- This is the little-finger side wall of a powered hand's frame. It holds one end of three shafts.
- Datum: the finger axis; x toward the wrist, z toward the back of the hand, in mm.
- Finger shaft at (0, 0) and thumb shaft at (17, -33), both with 4.96 mm ends; up to 500 N and 600 N.
- Gear shaft at (20.07, -18.07), in a flanged bearing 13 mm outside that must float endways; up to 550 N.
- A 16 mm motor passes through at (34.74, -8.54) with two leads along its underside. It is held elsewhere.
- Spring post, 2 mm, at (36, 2.5).
- The hand's base has a lug behind x = 53, with M3 threads at (59.5, -16) and (59.5, -7) and 2.5 mm dowels at (61.5, -21.5) and (56, -3).
- The base's flange stands behind x = 65. A circuit board lies below, its top at z = -25 from x = 30 to 63, with sockets up to z = -23 from x = 31 to 51.
- Two leads with plugs up to 9.4 x 1.7 mm must pass just in front of the lug.
- The finger unit sweeps past everything farther than 7.4 mm from the finger axis on the fingertip side.
- Needed: 40 a year.

The shafts load the plate in its own plane, so a flat sheet does the job. I laser-cut it from 3.04 mm 7075-T6. The 0.3 mm lead-ins on both faces leave 2.44 mm of each shaft seat, so the worst shaft end presses with 600 / (5 x 2.44) = 49 MPa, which is low for this alloy.

A laser edge is too rough for a shaft seat. The seats for shafts, bearing and post are therefore reamed in one jig, which also keeps their distances true. The bearing's seat is 13.02 mm, so that it can slide. The dowel holes are reamed with the base and the opposite side wall clamped together, as the shafts span both walls, and these parts stay a set.

Round the finger axis the outline has a radius of 6.5 mm, which clears the sweeping finger unit by 0.9 mm and leaves 4 mm of metal round the seat. The motor gets a 16.2 mm hole with a notch for its leads. A window of 5 x 10 mm in front of the lug lets the plugs through, with about 3 mm of metal left to the motor's hole. The heads of the lug's M3 screws are countersunk, so they don't stand out toward the soft hand.

The part in build123d (millimetres):

```python
"""Ulnar plate, the little-finger side wall. The finger axis is at X -80, Y 21. X points to the wrist, Y to the back of the hand (the brief's z),
and Z from the outer face, at 0, to the thumb side."""

import math
from build123d import *

M3_CLEAR = 3.4
M3_SINK = 6.8
RING_WIDTH = 8
RING_GAP = 0.5
NECK_LENGTH = 3.5
BASE_FLANGE = 3
PLATE = 3.04
PLATE_SCREWS = [(-20.5, 5), (-20.5, 14)]
PLATE_DOWELS = [(-18.5, -0.5), (-24, 18)]
PLATE_DOWEL = (2.5, 8)
FINGER_PIVOT, THUMB_PIVOT = Vector(-80, 21), Vector(-63, -12)
PIVOT_D = 5
FINAL = {"module": 1, "pinion": 10, "wheel": 44, "shift": 0.4, "backlash": 0.06, "angle": -42}
FIRST = {"module": 0.5, "pinion": 14, "wheel": 56, "shift": 0.3, "backlash": 0.04, "angle": 33}
PLATE_POST = Vector(-44, 23.5)
POST_D = 2
BEARING = (6, 13, 3.5, 15, 1)
MOTOR_D = 16
LEAD_NOTCH = (3.4, 2)
LEAD_WINDOW, LEAD_WINDOW_SIZE = Vector(-31.5, 9), (5, 10)
LEAD_IN = 0.3
EASY = 0.02


def polar(r, angle):
    return Vector(r * math.cos(math.radians(angle)), r * math.sin(math.radians(angle)))


def centres(stage):
    return polar(stage["module"] * (stage["pinion"] + stage["wheel"]) / 2, stage["angle"])


COUNTERSHAFT = FINGER_PIVOT + centres(FINAL)
MOTOR = COUNTERSHAFT + centres(FIRST)
BASE_X = -RING_GAP - RING_WIDTH
FLANGE_X = BASE_X - NECK_LENGTH - BASE_FLANGE


def outline(circles, inside=6):
    """The face inside a line that runs anticlockwise round circles (x, y, r); where it turns inward it gets the inside radius."""
    spots, radii = [Vector(*tuple(c)[:2]) for c in circles], [tuple(c)[2] for c in circles]
    outward = []
    for k in range(len(circles)):
        span = spots[k] - spots[k - 1]
        outward.append(span.normalized().rotate(Axis.Z, -math.degrees(math.acos((radii[k - 1] - radii[k]) / span.length))))
    arcs = []
    for spot, r, a, b in zip(spots, radii, outward, outward[1:] + outward[:1]):
        turn = math.degrees(math.atan2(a.cross(b).Z, a.dot(b)))
        if -120 < turn < 0 and len(circles) > 2:
            spot, r = spot + (a + b) * ((r + inside) / (1 + a.dot(b))), -inside
        else:
            turn %= 360
        arcs.append([spot + way * r for way in (a, a.rotate(Axis.Z, turn / 2), b)])
    return Face(Wire([e for k, arc in enumerate(arcs) for e in (Edge.make_line(arcs[k - 1][2], arc[0]), Edge.make_three_point_arc(*arc))]))


def disc(spot, r):
    return (spot.X, spot.Y, r)


def flat_piece(face, thick, holes, seats=()):
    """Holes and seats are (place, diameter); a seat is reamed and has a lead-in on both faces."""
    with BuildPart() as part:
        extrude(face, thick, dir=(0, 0, 1))
        for spot, d in holes:
            with Locations(spot):
                Hole(d / 2)
        for spot, d in seats:
            with Locations(Plane(spot + Vector(0, 0, thick)), Plane(spot, z_dir=(0, 0, -1))):
                CounterSinkHole(d / 2, d / 2 + LEAD_IN, counter_sink_angle=90)
    return part.part


PLATE_HEEL = [(*PLATE_DOWELS[0], 3.4), (FLANGE_X - 2.1, 19, 2)]


def motor_way(gap):
    """The way for the motor's can, with a notch that lets its leads by."""
    with BuildSketch() as plan:
        Circle(MOTOR_D / 2 + gap)
        RectangleRounded(LEAD_NOTCH[0], MOTOR_D / 2 + LEAD_NOTCH[1], 0.8, align=(Align.CENTER, Align.MAX))
    return plan.sketch.face().translate(MOTOR)


def ulnar_outline():
    with BuildSketch() as plan:
        add(outline([*PLATE_HEEL, disc(PLATE_POST, 3.5), disc(FINGER_PIVOT, 6.5), disc(THUMB_PIVOT, 4.6), (-52, 1.5, 2), (-29, 1.5, 2)], 4))
        add(motor_way(0.1), mode=Mode.SUBTRACT)
        with Locations(LEAD_WINDOW):  # the leads of wrist and switch pass here, with their plugs on
            RectangleRounded(*LEAD_WINDOW_SIZE, 2, mode=Mode.SUBTRACT)
    return plan.sketch.face()


LUG_DOWEL_SEATS = [(Vector(s), PLATE_DOWEL[0] + EASY) for s in PLATE_DOWELS]
FRAME_SEATS = [(THUMB_PIVOT, PIVOT_D), *LUG_DOWEL_SEATS]
ULNAR_SEATS = [(FINGER_PIVOT, PIVOT_D), *FRAME_SEATS, (COUNTERSHAFT, BEARING[1] + EASY), (PLATE_POST, POST_D)]
face = ulnar_outline()
holes = []
seats = ULNAR_SEATS
outer_face = -1

with BuildPart() as part:
    add(flat_piece(face, PLATE, holes, seats))
    with Locations(*(Plane((x, z, PLATE * (outer_face > 0)), z_dir=(0, 0, outer_face)) for x, z in PLATE_SCREWS)):
        CounterSinkHole(M3_CLEAR / 2, M3_SINK / 2, counter_sink_angle=90)

result = part.part
```
